- Job: fixed stub shaft on which a heavy arm turns. Distances run from its mounting end.
- Mounting: a flange with a 60 mm recess, 3 mm deep. Five M8 screws at 60 to 300 degrees and an 8 mm dowel at 0 sit on a 34 mm circle. The screws reach 15 mm into the shaft, the dowel 12 mm.
- Lip seal, 60 mm bore: 5 to 12 mm.
- Taper roller bearing 32010, bore 50: 13 to 33 mm.
- Worm wheel, bore 44: 36 to 64.5 mm, on two opposite keys 12 x 8 x 25.
- Taper roller bearing 32008, bore 40: 65 to 84 mm.
- Then a KM8 lock nut, M40 x 1.5, 9 mm wide, which sets both bearings. Threadlocker holds it, so the shaft needs no groove for a tab washer.
- The arm's wall stands at 100 mm.
- Loads: 500 N·m bending at the larger bearing; 300 N·m torque from the wheel.
- 50 a year.

The diameters step down from the mounting end, 60, 50, 44 and 40 mm, so the first bearing, the wheel and the second bearing all go on from the free end. Seats and thread are turned in one chucking, which keeps both bearings in line.

The weakest loaded place is the wheel's seat, cut by two keyseats 5 mm deep. With the bearings' middles 51.5 mm apart, it sees about 350 N·m of bending, at most some 56 MPa. 42CrMo4 carries that with a wide margin, and also the key pressure: 300 / 0.022 / 2 = 6.8 kN on each key, about 105 MPa on its straight side.

The wheel rests against the shoulder at 36 mm and ends 0.5 mm short of the front bearing. Without that gap the lock nut would clamp the wheel and could not set the bearings. The shaft ends at 95 mm, 5 mm clear of the wall. The M8 threads are 17 mm deep and the dowel hole 14 mm.

The model, in build123d:

```python
"""Pivot shaft."""

from math import cos, radians, sin
from build123d import *

PITCH = {3: 0.5, 4: 0.7, 5: 0.8, 6: 1, 8: 1.25, 10: 1.5, 12: 1.75, 20: 2.5}
press = 0.03  # interference of a bearing ring that is pressed home
wheel_bore = 44
wheel_l = 28.5
wheel_key = (50.5, 25, 12, 17)
X, Y, Z = Vector(1, 0, 0), Vector(0, 1, 0), Vector(0, 0, 1)
DOWN = (Align.CENTER, Align.CENTER, Align.MAX)
CUT = Mode.SUBTRACT


def at(spot, way=Z):
    """A place whose z points along way."""
    return Location(Plane(spot, x_dir=Y if abs(way.X) > 0.9 else X, z_dir=way))


def seats(spots, way=Z):
    return [at(spot, way) for spot in spots]


def under(places, depth):
    return [place * Pos(0, 0, -depth) for place in places]


def ring(r, angles, z=0, x=0, y=0):
    return [(x + r * cos(radians(a)), y + r * sin(radians(a)), z) for a in angles]


def side(x):
    """Sketched in y and z; extrudes toward +x."""
    return Plane.YZ.offset(x)


shaft_screws = seats(ring(17, range(60, 360, 60), -4), -Z)
shaft_dowel = seats(ring(17, [0], -4), -Z)


def bore(places, d, depth):
    with Locations(*places):
        Cylinder(d / 2, depth, align=DOWN, mode=CUT)


def blind_tap(places, m, depth):
    """A thread with its core hole two pitches deeper."""
    bore(places, m, depth)
    bore(places, m - PITCH[m], depth + 2 * PITCH[m])


def slot(length, width, rotation=0):
    with BuildSketch() as sketch:
        SlotOverall(length, width, rotation=rotation)
    return sketch.sketch


def outline(corners):
    """A face through corners (u, v) or (u, v, radius)."""
    with BuildSketch() as sketch:
        Polygon(*(c[:2] for c in corners), align=None)
        for u, v, r in (c for c in corners if len(c) == 3 and c[2]):
            fillet(sketch.vertices().sort_by_distance((u, v, 0))[0], r)
    return sketch.sketch


def section(corners):
    """Half the section of a round piece through corners (r, z) or (r, z, chamfer), to revolve about z."""
    points = []
    for before, corner, after in zip(corners[-1:] + corners, corners, corners[1:] + corners[:1]):
        spot = Vector(*corner[:2])
        ends = [spot + (Vector(*p[:2]) - spot).normalized() * corner[2] for p in (before, after)] if len(corner) == 3 else [spot]
        points += [(p.X, p.Y) for p in ends]
    return Plane.XZ * outline(points)


def key_shape(z, length, w, r):
    """The round-ended outline of a DIN 6885 key on the +x side of a shaft."""
    return side(r) * Pos(0, z) * slot(length, w, 90)


seat, end = wheel_bore / 2 - 0.03, 36 + wheel_l
steps = [(0, 0), (29.97, 0, 1), (29.97, 13), (25 + press / 2, 13), (25 + press / 2, 36, 0.5), (seat, 36), (seat, end, 0.5), (20, end)]  # seal, 32010, wheel, 32008
with BuildPart() as p:
    revolve(section(steps + [(20, 81), (18.8, 81), (18.8, 84), (20, 84), (20, 95, 1.2), (0, 95)]), Axis.Z)  # M40 x 1.5
    for turn in (0, 180):
        extrude(Rot(0, 0, turn) * key_shape(*wheel_key), 6, mode=CUT)
    blind_tap(under(shaft_screws, 4), 8, 17)
    bore(under(shaft_dowel, 4), 8, 14)

result = p.part
```
